Small gears in a servo turn on fixed, hardened pins of 2 mm. Each pin end needs a support in the glass-filled nylon case, because the bare plastic would give way and let the gear centres drift. Design that support.

Measure from its open face. The pin enters there, by hand, and goes at least 1.4 mm deep; it doesn't turn. A steel gear face may rub on the open face. The case has a boss of 5.4 mm diameter round the support. At stall the worst pin end pushes sideways with about 110 N. There is some gear grease, and no water. Each servo has four such places, so we need 120,000 a year.

The bush has to spread 110 N into nylon. A bare pin would press with 110 / (2 x 1.4) = 39 MPa; an outside of 3.5 x 1.5 mm brings that down to 21 MPa and leaves 0.95 mm of plastic round it in the boss.

I turn it from phosphor bronze bar, which also stands a gear face rubbing on it. The bore is reamed right through to 2.01 mm. The pin stands still, so it needs no running play, and more would only shift the gears. A 90° countersink, 0.2 mm deep, leads the pin in. The outside is knurled so that the case can be moulded round it and hold it. The far edge has a 0.1 mm chamfer.

The part in build123d (millimetres):

```python
"""Bush. Knurled outside and moulded in; its pin slips into the reamed bore from the top.

The open face is the top, at z = 1.5; the far end lies on z = 0. The knurl is not drawn.
"""

from build123d import *

LEAD_IN = 0.2
BUSH_BORE_D = 2.01
BUSH_D = 3.5
BUSH_L = 1.5
SMALL_CHAMFER = 0.1
ON_BASE = (Align.CENTER, Align.CENTER, Align.MIN)


def bush_blank():
    """The outside of a bush, round which the case is moulded."""
    with BuildPart() as blank:
        Cylinder(BUSH_D / 2, BUSH_L, align=ON_BASE)
        chamfer(blank.edges().group_by(Axis.Z)[0], SMALL_CHAMFER)
    return blank.part


with BuildPart() as bush:
    add(bush_blank())
    with Locations((0, 0, BUSH_L)):
        CounterSinkHole(BUSH_BORE_D / 2, BUSH_BORE_D / 2 + LEAD_IN, counter_sink_angle=90)

result = bush.part
```
